This plate hangs a steerable wheel set from a slewing ring: a cylinder of 239.9 mm stands through its centre and pushes up with as much as 573 kN, when its relief valve opens at 225 bar, and tilts with 58 kN m at peak traction, through a collar 298 mm across, with eight M12 threads on 270. From the swivel axis, the ring's inner race lies on top, with a bore of 678 and 30 M20 bolts on 722 that reach 30 mm below it; a sensor's pinion axis is at 548 and a holding gear's at 536 (spigot 145, six M12 on 172), 9.15 degrees to either side of a centre line. Two fixed 80 mm posts at a radius of 535, 120.5 degrees to either side of that line, must stop it at 95 degrees against 49 kN m, cables pass at 130 across and 265 along, and 24 are needed a year. Two guide lugs, 220 x 40 mm, are welded on underneath, with their near faces 162 before and behind the axis. Under two diagonally opposite cable holes hang sockets, each on four M4 screws in a square of 52. The sensor, 58 mm across, hangs through the plate from a small plate on top, held by two M6 screws, and a cable pan stands on four M8 studs, 12 mm long, on 430.

Bending between collar and ring sets the thickness. Half the load gives 287 kN x 0.64 x 0.226 m = 41.5 kN m across a diameter. Less bore, cable holes and screw holes, 311 mm of 80 mm plate remain, so the average is 125 MPa. At the edges of the collar's screw holes I estimate 303 without the tilting, against a yield of 325 for S355. That leaves only 22 for the tilting, which isn't enough. For a plate tilted by a stiff hub 0.4 times its width, the handbook gives 2.06 x 58 kN m / (361 mm x 80² mm²) = 52 MPa without holes. If the holes raise it 2.4 times, as they do the 125, it adds 125 at their edges, 428 in all. So the plate as drawn yields there, and must be made of S690QL instead, which has a yield of 650 at this thickness and is preheated for cutting and welding. The stress at the holes is still to be tested.

The full 80 mm is only needed inside the ring. Rim and ear are milled down to 46, which still holds the ring bolts' 30 mm of thread. The step left between them, 677.8 mm across, centres the ring.

One ear, 380 mm wide and reaching to 630, carries sensor and holding gear, and is also the stop. It meets the posts at 95 degrees.

The plate is flame cut. Ring land, step and bores are finished in one set-up after welding, so that they share an axis.

The model, in build123d:

```python
"""Turning plate."""

from math import cos, radians, sin
from build123d import *

CABLE_X = 130
PLUG_SCREWS = [(x, y) for x in (-26, 26) for y in (-26, 26)]
RING_BORE = 678
INNER_PCD = 722
RING_BOLTS = 30
LAND_PLAY = 0.2
MODULE = 8
RING_TEETH = 118
RING_SHIFT = 0.5
PINION_TEETH = 18
PINION_Y = MODULE * ((RING_TEETH + PINION_TEETH) / 2 + RING_SHIFT)
PINION_ANGLE = 3 * 360 / RING_TEETH  # encoder and holding gear stand three teeth to either side of the ear's middle
HOLD_TEETH = 14
HOLD_SHIFT = 0.5
HOLD_SPIGOT = 145
HOLD_PCD = 172
HOLD_Y = MODULE * ((RING_TEETH + HOLD_TEETH) / 2 + RING_SHIFT + HOLD_SHIFT)
TURN_D, TURN_T, TURN_RIM_T, DOG_W, DOG_REACH = 790, 80, 46, 380, 630  # the plate keeps its full thickness inside the ring
DROP_Y, DROP_D, ENCODER_WELL = 265, 50, 70
DROPS = [(x, y) for x in (-CABLE_X, CABLE_X) for y in (-DROP_Y, DROP_Y)]
PAN_PCD = 430
PAN_STUD_L = 12
ENCODER_PLATE_SCREWS = [(-72, 48), (72, 48)]
BARREL_D = 240
COLLAR_PCD = 270
COLLAR_SCREWS = 8
PITCH = {3: 0.5, 4: 0.7, 5: 0.8, 6: 1, 8: 1.25, 10: 1.5, 12: 1.75, 16: 2, 20: 2.5}
CLEAR = {3: 3.2, 4: 4.5, 5: 5.5, 6: 6.6, 8: 9, 10: 11, 12: 13.5, 16: 17.5, 20: 22}
ORIGIN = [(0, 0)]


def polar(radius, angles):
    return [(radius * cos(radians(a)), radius * sin(radians(a))) for a in angles]


def bolt_circle(d, count, first=0):
    return polar(d / 2, [first + 360 * k / count for k in range(count)])


def around(centre, points):
    return [(centre[0] + x, centre[1] + y) for x, y in points]


def boss(d, z0, z1, at=ORIGIN, plane=Plane.XY, mode=Mode.ADD):
    """Cylinders from z0 to z1 above a plane."""
    with Locations(*[plane * Pos(x, y, (z0 + z1) / 2) for x, y in at]):
        Cylinder(d / 2, abs(z1 - z0), mode=mode)


def bore(d, z0, z1, at=ORIGIN, plane=Plane.XY):
    boss(d, z0, z1, at, plane, Mode.SUBTRACT)


def tapped(d, pitch, depth, at, plane):
    """Blind tapped holes down from a plane, drilled three pitches deeper than the thread."""
    bore(d, -depth, 0, at, plane)
    bore(d - pitch, -depth - 3 * pitch, 0, at, plane)


COLLAR_HOLES = bolt_circle(COLLAR_PCD, COLLAR_SCREWS, 22.5)
TURN_HUB_D = RING_BORE - LAND_PLAY
PAN_SCREWS = bolt_circle(PAN_PCD, 4)
ENCODER_AT, HOLD_AT = Rot(0, 0, -PINION_ANGLE) * Pos(0, PINION_Y), Rot(0, 0, PINION_ANGLE) * Pos(0, HOLD_Y)
HOLD_SCREWS = bolt_circle(HOLD_PCD, 6)
MOTOR_DROPS = [(CABLE_X, DROP_Y), (-CABLE_X, -DROP_Y)]


def plan(at, points=ORIGIN):
    return [tuple((at * Pos(p)).position)[:2] for p in points]


with BuildPart() as part:
    with BuildSketch() as sketch:
        Circle(TURN_D / 2)
        Rectangle(DOG_W, DOG_REACH, align=(Align.CENTER, Align.MIN))  # the ear: the stop, and the seat of encoder and holding gear
        fillet(sketch.vertices().group_by(Axis.Y)[-1], 20)
    extrude(amount=TURN_RIM_T)
    boss(TURN_HUB_D, TURN_RIM_T, TURN_T)
    chamfer(part.edges().group_by(Axis.Z)[-1], 1)
    bore(BARREL_D, 0, TURN_T)
    bore(DROP_D, 0, TURN_T, DROPS)
    bore(ENCODER_WELL, 0, TURN_RIM_T, plan(ENCODER_AT))
    bore(HOLD_SPIGOT, 0, TURN_RIM_T, plan(HOLD_AT))
    bore(12, 0, TURN_RIM_T, plan(HOLD_AT, HOLD_SCREWS))
    bore(20, 0, TURN_RIM_T, bolt_circle(INNER_PCD, RING_BOLTS))
    bore(CLEAR[12], 0, TURN_T, COLLAR_HOLES)
    tapped(6, PITCH[6], 14, plan(ENCODER_AT, ENCODER_PLATE_SCREWS), Plane.XY.offset(TURN_RIM_T))
    tapped(8, PITCH[8], PAN_STUD_L + 4, PAN_SCREWS, Plane.XY.offset(TURN_T))
    tapped(4, PITCH[4], 10, [(x, -y) for at in MOTOR_DROPS for x, y in around(at, PLUG_SCREWS)], Plane(Rot(180, 0, 0)))

result = part.part
```
